This link of a drawing robot joins an elbow to a pen pivot 110 mm away. Heights are from the underside of a washer, 11 × 16 × 0.2 mm, below the upper arm's disc: a 4.6 mm stud hangs to −3.9 mm in a pocket 11 mm wide and 1.5 mm high, and a screw on its tip, with a 7 mm flange and 1.9 mm of head room, carries a 6.4 mm spring that must be held 3.2 mm long to press the joint shut. At the other end the link turns on a journal of 15 mm at 0, widening to 15.2 mm at a flange at −5.95 mm, under a ledge at +0.15 mm and inside a 17.9 mm skirt, which is open over 166° for the link to swing in; the nib presses on the paper with 0.14 N, 52 mm lower, the holder may be pushed up with 0.25 N on this link, and 100,000 are needed a year.

The forces are tiny, but the nib's drag, which will hardly exceed its 0.14 N on the paper, acts 52 mm below and twists the link by up to 0.14 × 52 = 7 N·mm. So stiffness in twist decides the shape. The bar is 9 × 5.8 mm in ABS, cored from below by 13 triangular pockets that point left and right in turn. They leave a zigzag rib of 1.4 mm between side walls of 2.4 mm, under a 2.4 mm top.

At 5.8 mm thick the ring has 0.15 mm of end play above and below. Its bore follows the journal's taper with 0.15 mm of play. The skirt leaves room for a wall of only about 1 mm.

At the elbow a raised eye, 10.6 mm across, enters the pocket and centres the washer. It bears on the stud over about 1.5 mm. Below it a 7.6 mm recess takes the spring and the screw, whose head stays inside the thickness.

The push on the holder sets the spring's force. Weight left aside, 0.25 N at the pen tips the link about the washer's edge with 0.25 × (110 − 8) = 26 N·mm. A spring of 2.5 N would hold only 2.5 × 8 = 20 N·mm, and the joint would gape. So the spring's designer is asked for 3.5 N at 3.2 mm, which holds 3.5 × 8 = 28 N·mm: 0.5 mm wire, 2.5 active coils and 6.1 mm long when free, at 1.2 N/mm. The recess suits it, as the held length stays 3.2 mm.

Everything draws up or down, so the mould needs no slide.

The model, in CadQuery:

```python
"""Right forearm, along +x from the elbow's axis. z = 0 is the paper, 52.1 mm below the washer's underside."""

import math
import cadquery as cq

DRAFT = 0.6  # degrees, on bosses, ribs and bores
FORE_L = 110
ARM_Z = 52.8
ARM_W = 9
ARM_WALL = 2.4
FORE_T, FORE_EDGE, LAP = 5.8, 1.1, 0.7  # LAP: the forearms' running faces, above and below the arm plane
END_PLAY = 0.15  # above and below the right forearm's ring on the pen holder
ELBOW_D = 16.8
TRUSS_PITCH, TRUSS_CORE = 6.8, 9.4  # zigzag ribs under the arms keep them stiff in twist
STUD_D, RUN_PLAY, RECESS_D, HEAD_ROOM = 4.6, 0.15, 7.6, 1.9  # elbow pivots
EYE_D, EYE_L = 10.6, 1.8
ELBOW_SPRING = dict(wire=0.5, outer=6.4, active_coils=2.5, free_length=6.1, fitted_length=3.2)  # 3.5 N hold the discs flat up to 28 N mm
BARREL_D = 20.3
RING_D = 17.4
SLEEVE_JOURNAL = 15.2
ELBOW_FOOT = ARM_Z - LAP - FORE_T  # the underside of the lower disc
ELBOW_FACE = ARM_Z - LAP  # and its top, on which the thrust washer lies
EYE_FOOT = ELBOW_FOOT + HEAD_ROOM + ELBOW_SPRING["fitted_length"]
FLANGE_Z = ARM_Z - LAP - FORE_T - END_PLAY


def lean(length, draft=DRAFT):
    return abs(length) * math.tan(math.radians(draft))


def post(d, at, tip, root, draft=DRAFT):
    """A round boss or core pin along z, d across at its tip and wider toward its root."""
    length = abs(root - tip)
    start, way = cq.Vector(at[0], at[1], tip), cq.Vector(0, 0, root - tip)
    if not draft:
        return cq.Solid.makeCylinder(d / 2, length, start, way)
    return cq.Solid.makeCone(d / 2, d / 2 + lean(length, draft), length, start, way)


def elbow_eye(at):
    """On a lower elbow disc: the raised eye; and its bore, the recess for spring and screw"""
    foot, face, top = ELBOW_FOOT - 1, ELBOW_FACE, EYE_FOOT + EYE_L
    ring = post(ELBOW_D - 3.4, at, face - ARM_WALL, foot, 1).cut(post(RECESS_D + 2.6, at, foot, face, 1))
    return post(EYE_D, at, top, face - 0.5), [
        post(STUD_D + RUN_PLAY - 0.03, at, top + 1, foot, 0),
        post(STUD_D, at, top - 0.35, top + 0.1, 45),
        post(RECESS_D, at, EYE_FOOT, foot, 1),
        ring,
    ]


def truss_core(low, top):
    """A triangular pocket; set left and right in turn, they leave a zigzag rib between them"""
    half = ARM_W / 2 - ARM_WALL
    outline = (
        cq.Sketch()
        .polygon([(-TRUSS_CORE / 2, -half), (TRUSS_CORE / 2, -half), (0, half), (-TRUSS_CORE / 2, -half)])
        .vertices()
        .fillet(0.6)
    )
    return cq.Workplane("XY", origin=(0, 0, low)).placeSketch(outline).extrude(top - ARM_WALL - low, taper=1)


def forearm_bar(low):
    """The bar, from the elbow at the origin to the pen, cored from below between ribs."""
    count = int((FORE_L - (ELBOW_D + BARREL_D) / 2) / TRUSS_PITCH)
    middle = (FORE_L + (ELBOW_D - BARREL_D) / 2) / 2
    bar = (
        cq.Workplane("XY", origin=(FORE_L / 2, 0, low))
        .rect(FORE_L, ARM_W)
        .extrude(FORE_T, taper=1)
        .faces(">Z")
        .edges("|X")
        .fillet(FORE_EDGE)
    )
    core = truss_core(low, low + FORE_T)
    for k in range(count):
        x = middle + (k - (count - 1) / 2) * TRUSS_PITCH
        bar = bar.cut(core.rotate((0, 0, 0), (0, 0, 1), 180 * (k % 2)).translate((x, 0, 0)))
    return bar


def journal_d(z):
    """The holder sleeve's journal is drafted from its flange; the right forearm's ring follows it."""
    return SLEEVE_JOURNAL - 2 * lean(z - FLANGE_Z, 1)


top, at = ARM_Z - LAP, (FORE_L, 0)
eye, cores = elbow_eye((0, 0))
arm = (
    forearm_bar(top - FORE_T)
    .union(post(ELBOW_D - 2 * lean(FORE_T, 1), (0, 0), top, top - FORE_T, 1))
    .union(eye)
    .union(post(RING_D - 0.1, at, top, top - FORE_T))
)
for core in cores:
    arm = arm.cut(core)
arm = arm.cut(post(journal_d(top) + RUN_PLAY, at, top, top - FORE_T - 1, 1))
arm = arm.cut(post(SLEEVE_JOURNAL, at, top - FORE_T + 0.3, top - FORE_T - 0.1, 45))

result = arm
```
